Drizzle must not pass the joint round the electronics hatch of an outdoor drone, 20,000 of which are built each year. The seal lies on a level ledge in a recess of 70.4 x 127.4 mm with 5.2 mm corners and a radius of 0.5 mm at the foot of its wall; the closed hatch stands 1.0 mm above the ledge on six round stops, 4.9 mm across, centred 6.2 mm in from the recess's long walls and at least 6.2 mm from its ends. The hatch is held only by six 2.2 mm screws in plastic, and is opened now and then for service.

With the gap fixed at 1.0 mm, the seal's thickness sets its squeeze. Closed-cell foam 1.5 mm thick is pressed by a third, which takes up unevenness in two moulded faces. If the foam pushes back with 50 kPa, its 1,120 mm² load the hatch with about 56 N, under 10 N a screw.

The ring is 3 mm wide. Its outer edge stays 0.5 mm from the recess's wall, so that it lies flat and does not climb the radius. Its inner edge then passes the round stops with 0.25 mm to spare, and a ring 3.5 mm wide would ride up on them.

It is die cut in one piece, 69.4 x 126.4 mm, so there is no butt joint to leak. An adhesive back holds it on the ledge when the hatch comes off.

The model, in CadQuery:

```python
"""Hatch gasket. Closed-cell foam on the ledge, outside the screws.."""

import cadquery as cq

WALL = 2
PLAY = 0.2
ROOT = WALL / 4
HATCH_HALF = 35
HATCH_FRONT = -73
HATCH_REAR = 54
HATCH_CORNER = 5
SEAL = 1.5
SEAL_WIDTH = 3
SEAL_INSET = ROOT - PLAY  # keeps it off the radius behind the ledge


def hatch_plate(inset):
    return (
        cq.Workplane("XY")
        .center(0, (HATCH_FRONT + HATCH_REAR) / 2)
        .rect(2 * (HATCH_HALF - inset), HATCH_REAR - HATCH_FRONT - 2 * inset)
        .extrude(SEAL)
        .edges("|Z")
        .fillet(HATCH_CORNER - inset)
    )


gasket = hatch_plate(SEAL_INSET).cut(hatch_plate(SEAL_INSET + SEAL_WIDTH))

result = gasket
```
